Rear housing of a servo motor, 1,200 a year, splashed with coolant. Distances run rearward from the shell joint; angles are seen from the front, from the right.

- Shell: bore 178, outside 188; 2 mm dowel 91.5 below.
- M8 tie rods: ±52, ±87, entering 16, 8.75 kN each.
- Bearing 72 x 19: 6 to 25, sliding, 660 N; wave spring to 28.
- Resolver: 52 body, rim seated at 50; M3 clamps at radius 31.5 (30°, 150°, 270°).
- Earth: M5, radius 34, 75°.
- Cover: 159.9 register at 81; four M4 on 171, 90° apart, the first at 45°.
- Receptacles on top, 52 back, -21.5 and 24.5 across: tails 34.7 and 25.2, M3 squares 34.93 and 26.97.
- Wire sockets: M3 pairs, 49.75 out along 210°, 35°, 345°; 9.5/16.5, 4/11, 4/11 anticlockwise of those lines.
- Winding: radii 55 to 78, 14 back; leads pass rearward at 61, 255° to 305°.

One piece must hold bearing and resolver on the shell's axis and give the receptacles a flat seat. A356 in a gravity die forms the two rooms. Register, bearing bore and resolver seat are then turned in one chucking.

An 8 mm web, 22 to 30 mm behind the joint, parts the winding from the wiring. Its hub runs from 4 to 50 mm, with a 72.02 mm bore in which the bearing can slide. A curved window 20 mm wide lets the leads through, and the wire sockets screw to the web's rear face.

On top a pad about 120 mm wide is milled flat 95 mm above the axis. It seats both receptacles and leaves 4 mm of metal over the upper tie rod threads. A short foot below houses the lower two. Pad and foot blend into the round body with R5. The 177.9 mm register has an O-ring groove, and the rear mouth is bored to 160 mm for the cover.

The model, in CadQuery:

```python
"""Rear housing.

The shell joint is z = 0, on the axis; Z points forward, so distances behind the joint are negative, and Y is up.
HOUSING_Z, REAR_BEARING_Z and SOCKET_Z count from the motor's mounting face, 370 in front of the joint.
"""

import math
import cadquery as cq

DRAFT, POCKET_DRAFT = 1, 2
STOCK = 1.5  # on machined faces
CAST_FILLET, ROOT_FILLET = 4, 2
LEAD_IN = 0.5
FLANGE = 194
AXIS_HEIGHT = FLANGE / 2
BRACKET_L = 50
BODY_D, SHELL_L = 188, 320
STATOR_D = 178
SPIGOT_L, SPIGOT_WALL, SPIGOT_PLAY = 9, 5, 0.1
GROOVE_W = 2.65
GROOVE_DEPTH = 1.5
GROOVE_AT = 4.5
RAMP_L, RAMP_H = 1.5, 0.6  # lead-in for an O-ring
DOWEL_D = 2
DOWEL_L = 8
DOWEL_R = 91.5
TIE_X = 52
TIE_Y = 87
TIE_D = 8
TIE_TAP_DEPTH, TIE_DRILL_DEPTH = 19, 23
HOUSING_Z, HOUSING_L = -BRACKET_L - SHELL_L, 81
PAD_Y, PAD_W, PAD_L, PAD_SLOPE, PAD_ROOT_Y, PAD_ROUND, PAD_BLEND = 95, 122, 76, 8, 55, 7, 5
FOOT_W, FOOT_L = 120, 28
WEB_FRONT, WEB_BACK = -22, -30
HUB_FRONT, HUB_BACK, HUB_FRONT_D, HUB_BACK_D = -4, -50, 88, 79
WINDOW_R, WINDOW_W, WINDOW_FROM, WINDOW_ARC = 61, 20, 255, 50  # lead passage
COVER_REGISTER_D = 160
COVER_SPIGOT_L = 6.5
COVER_CIRCLE = 171
COVER_SCREW = 4
COVER_TAP_DEPTH = 10
COVER_DRILL_DEPTH = 13
REAR_BEARING, REAR_BEARING_Z = (30, 72, 19), -395  # 6306
SLIDE = 0.02
WAVE_H = 3
RESOLVER_D = 52
CLAMP_R = 31.5
CLAMP_FROM = 30
CLAMP_SCREW = 3
EARTH_R = 34
EARTH_ANGLE = 75
EARTH_SCREW = 5
SMALL_TAP_DEPTH, SMALL_DRILL_DEPTH, EARTH_TAP_DEPTH, EARTH_DRILL_DEPTH = 8, 10.5, 11, 14
SOCKET_Z = -422
POWER = (-21.5, 38.1, 44.5, 34.93, 35.7)
FEEDBACK = (24.5, 28.6, 34.9, 26.97, 26.2)
SOCKET_SCREW = 3
PHASE_LINK, RESOLVER_LINK, SWITCH_LINK = (3, 10, 11, 26, 210), (3, 3, 8, 15, 35), (2, 3, 6, 15, 345)
LINK_R = 53
EAR_W = 6.5
EAR_PITCH = 7
TAP_DRILL = {3: 2.5, 4: 3.3, 5: 4.2, 8: 6.8, 12: 10.2}


def tan(degrees):
    return math.tan(math.radians(degrees))


def polar(r, degrees):
    return r * math.cos(math.radians(degrees)), r * math.sin(math.radians(degrees))


def circle_of(d, count=4, start=45):
    return [polar(d / 2, start + 360 * k / count) for k in range(count)]


def corners(x, y):
    return [(x, y), (-x, y), (-x, -y), (x, -y)]


def turned(points):
    """A section revolved about Z, from (r, z) corners; a third number rounds that corner."""
    outline = [p[:2] for p in points]
    section = cq.Sketch().polygon([*outline, outline[0]])
    for r, z, radius in [p for p in points if len(p) == 3]:
        section = section.reset().vertices(cq.selectors.NearestToPointSelector((r, z, 0))).fillet(radius)
    return cq.Workplane("XZ").placeSketch(section.reset()).revolve(360, (0, 0, 0), (0, 1, 0))


def blind_hole(d, depth, drill=None, drill_depth=None):
    """The room of a hole that goes down from z = 0 and ends in a drill's point; a thread is at its major diameter."""
    drill, drill_depth = drill or d, drill_depth or depth
    steps = [(d / 2, -depth), (drill / 2, -depth)] if drill < d else []
    return turned([(0, 0), (d / 2, 0), *steps, (drill / 2, -drill_depth), (0, -drill_depth - drill / 2 / tan(59))]).val()


def tapped_hole(d, depth, drill_depth):
    return blind_hole(d, depth, TAP_DRILL[d], drill_depth)


def holes_at(workplane, spots, hole):
    return workplane.pushPoints(spots).eachpoint(lambda loc: hole.moved(loc), True)


def level(z):
    return cq.Workplane("XY", origin=(0, 0, z))


def spigot_outline(d, length, way):
    """A register from its tip to its shoulder at z = 0."""
    r = (d - SPIGOT_PLAY) / 2
    return [(r - LEAD_IN, way * length), (r, way * (length - LEAD_IN)), (r, 0)]


def gland(d, z):
    inner, outer = d / 2 - GROOVE_DEPTH, (d + 1) / 2
    z0, z1 = z - GROOVE_W / 2, z + GROOVE_W / 2
    return turned([(inner, z0), (outer, z0), (outer, z1), (inner, z1)])


TIE_SPOTS = corners(TIE_X, TIE_Y)
COVER_SPOTS = circle_of(COVER_CIRCLE)
CLAMP_SPOTS = circle_of(2 * CLAMP_R, 3, CLAMP_FROM)
EARTH_SPOT = polar(EARTH_R, EARTH_ANGLE)
DOWEL_SPOT = (0, -DOWEL_R)
SOCKET_SCREW_SPOTS = [(x + dx, SOCKET_Z + dz) for x, _, _, spacing, _ in (POWER, FEEDBACK) for dx, dz in corners(spacing / 2, spacing / 2)]


def beside(link, out, along):
    """A place on the web, from a connector's inner side and from the face where its halves meet."""
    (x, y), (dx, dy) = polar(LINK_R + out, link[4]), polar(along, link[4] + 90)
    return x + dx, y + dy


def ear_stations(link):
    return [link[3] / 2 + way * EAR_PITCH / 2 for way in (-1, 1)]


LINKS = (PHASE_LINK, RESOLVER_LINK, SWITCH_LINK)
LINK_SCREW_SPOTS = [beside(link, -EAR_W / 2, along) for link in LINKS for along in ear_stations(link)]
CORNER_R = FLANGE * math.sqrt(0.5)
SPRING_SEAT = REAR_BEARING_Z - WAVE_H - HOUSING_Z
HOUSING_SPIGOT = spigot_outline(STATOR_D, SPIGOT_L, 1)
REAR_BORE_R, RESOLVER_SEAT_R = (REAR_BEARING[1] + SLIDE) / 2, (RESOLVER_D + SLIDE) / 2
HOUSING_BORE = [(REAR_BORE_R + LEAD_IN, HUB_FRONT), (REAR_BORE_R, HUB_FRONT - LEAD_IN), (REAR_BORE_R, SPRING_SEAT), (RESOLVER_SEAT_R, SPRING_SEAT),
                (RESOLVER_SEAT_R, HUB_BACK + LEAD_IN), (RESOLVER_SEAT_R + LEAD_IN, HUB_BACK)]
HOUSING_MOUTH = [(COVER_REGISTER_D / 2 + RAMP_H, -HOUSING_L), (COVER_REGISTER_D / 2, RAMP_L - HOUSING_L), (COVER_REGISTER_D / 2, COVER_SPIGOT_L + 1 - HOUSING_L),
                 (COVER_REGISTER_D / 2 - 2 * STOCK, COVER_SPIGOT_L + 1 - HOUSING_L)]


def block(width, top, corner, length):
    """The connector pad (top > 0) or the foot, narrowing to the rear."""
    root = math.copysign(PAD_ROOT_Y, top)
    spread = width / 2 + abs(top - root) * tan(PAD_SLOPE)
    points = [(spread, root), (width / 2, top), (-width / 2, top), (-spread, root)][::1 if top > 0 else -1]
    sketch = cq.Sketch().polygon([*points, points[0]]).vertices(">Y" if top > 0 else "<Y").fillet(corner).reset()
    front = sketch.faces().val().outerWire().moved(cq.Location((0, 0, STOCK)))
    rear = front.offset2D(-length * tan(DRAFT), "intersection")[0].moved(cq.Location((0, 0, -length)))
    return cq.Workplane(obj=cq.Solid.makeLoft([front, rear]))


def window_outline(width, z):
    inner, outer = WINDOW_R - width / 2, WINDOW_R + width / 2
    middle, end = WINDOW_FROM + WINDOW_ARC / 2, WINDOW_FROM + WINDOW_ARC
    return (
        level(z)
        .moveTo(*polar(outer, WINDOW_FROM))
        .threePointArc(polar(outer, middle), polar(outer, end))
        .tangentArcPoint(polar(inner, end), relative=False)
        .threePointArc(polar(inner, middle), polar(inner, WINDOW_FROM))
        .tangentArcPoint(polar(outer, WINDOW_FROM), relative=False)
        .close()
    )


def rear_edge(body, z):
    """The longest arc at a height."""
    return body.edges("%CIRCLE").filter(lambda e: abs(e.Center().z - z) < 1e-3).sort(lambda e: e.Length()).vals()[-1]


def housing_casting():
    back, tip, hub_front, hub_back = -HOUSING_L - STOCK, SPIGOT_L + STOCK, HUB_FRONT + STOCK, HUB_BACK - STOCK
    lean, spigot, room, mouth = tan(POCKET_DRAFT), STATOR_D / 2 + STOCK, STATOR_D / 2 - SPIGOT_WALL, COVER_REGISTER_D / 2 - STOCK
    seat = REAR_BEARING[1] / 2 - STOCK
    casting = turned([(0, tip), (spigot, tip), (spigot + 0.3, STOCK, ROOT_FILLET), (BODY_D / 2, STOCK), (BODY_D / 2 + (back - STOCK) * tan(DRAFT), back), (0, back)])
    casting = casting.union(block(PAD_W, PAD_Y + 2 * STOCK, PAD_ROUND, STOCK + PAD_L))
    casting = casting.union(block(FOOT_W, -AXIS_HEIGHT, CAST_FILLET, STOCK + FOOT_L))
    # blend both into the body, along their sides and their rear ends
    sides = casting.edges().filter(
        lambda e: e.Length() > FOOT_L and e.positionAt(0.5).z < -SPIGOT_L and PAD_ROOT_Y < abs(e.positionAt(0.5).y) < TIE_Y
    ).vals()
    ends = [rear_edge(casting, z) for z in (-PAD_L, -FOOT_L)]
    casting = casting.newObject(sides + ends).fillet(PAD_BLEND)
    # winding room with the bearing hub, and resolver room
    winding_room = turned([(0, tip), (room, tip), (room - lean * (tip - WEB_FRONT), WEB_FRONT, CAST_FILLET),
                           (HUB_FRONT_D / 2 + lean * (hub_front - WEB_FRONT), WEB_FRONT, CAST_FILLET), (HUB_FRONT_D / 2, hub_front), (seat, hub_front),
                           (seat - 0.8, SPRING_SEAT + STOCK, 3), (0, SPRING_SEAT + STOCK)])
    resolver_room = turned([(0, back), (mouth, back), (mouth - lean * (WEB_BACK - back), WEB_BACK, CAST_FILLET),
                            (HUB_BACK_D / 2 + lean * (WEB_BACK - hub_back), WEB_BACK, CAST_FILLET), (HUB_BACK_D / 2, hub_back),
                            (RESOLVER_D / 2 - STOCK, hub_back), (RESOLVER_D / 2 - STOCK - 0.6, WEB_BACK - 6, 3), (0, WEB_BACK - 6)])
    window = window_outline(WINDOW_W, WEB_BACK).extrude(WEB_FRONT - WEB_BACK + 1, taper=POCKET_DRAFT)
    return casting.cut(winding_room).cut(resolver_room).cut(window)


far, pad = CORNER_R, cq.Plane(origin=(0, PAD_Y, -HOUSING_Z), xDir=(1, 0, 0), normal=(0, 1, 0))
housing = housing_casting()
# turned: register, joint face, both bores, hub faces and the cover's seat
housing = housing.cut(turned([*HOUSING_SPIGOT, (far, 0), (far, 2 * SPIGOT_L), (0, 2 * SPIGOT_L), (0, -HOUSING_L - 5), (far, -HOUSING_L - 5), (far, -HOUSING_L),
                              *HOUSING_MOUTH, (HUB_BACK_D / 2 + 2, HUB_BACK), *HOUSING_BORE[::-1], (HUB_FRONT_D / 2 + 2, HUB_FRONT),
                              (HUB_FRONT_D / 2 + 2, SPIGOT_L)]))
housing = housing.cut(gland(STATOR_D, GROOVE_AT))
housing = housing.cut(cq.Workplane("XZ", origin=(0, PAD_Y, 0)).rect(2 * FLANGE, 2 * FLANGE).extrude(-4 * STOCK))
for x, _, _, _, hole in (POWER, FEEDBACK):
    housing = housing.cut(cq.Workplane(pad).moveTo(x, -SOCKET_Z).circle(hole / 2).extrude(-(PAD_Y - WINDOW_R)))
housing = (
    housing
    .cut(holes_at(cq.Workplane(pad), [(x, -z) for x, z in SOCKET_SCREW_SPOTS], tapped_hole(SOCKET_SCREW, SMALL_TAP_DEPTH, SMALL_DRILL_DEPTH)))
    .cut(holes_at(level(0), TIE_SPOTS, tapped_hole(TIE_D, TIE_TAP_DEPTH, TIE_DRILL_DEPTH)))
    .cut(holes_at(level(0), [DOWEL_SPOT], blind_hole(DOWEL_D, DOWEL_L / 2 + 1.5)))
    .cut(holes_at(level(-HOUSING_L), COVER_SPOTS, tapped_hole(COVER_SCREW, COVER_TAP_DEPTH, COVER_DRILL_DEPTH).mirror("XY")))
    .cut(holes_at(level(HUB_BACK), CLAMP_SPOTS, tapped_hole(CLAMP_SCREW, SMALL_TAP_DEPTH, SMALL_DRILL_DEPTH).mirror("XY")))
    .cut(holes_at(level(HUB_BACK), [EARTH_SPOT], tapped_hole(EARTH_SCREW, EARTH_TAP_DEPTH, EARTH_DRILL_DEPTH).mirror("XY")))
    .cut(level(WEB_BACK).pushPoints(LINK_SCREW_SPOTS).circle(SOCKET_SCREW / 2).extrude(WEB_FRONT - WEB_BACK + 1))
)

result = housing
```
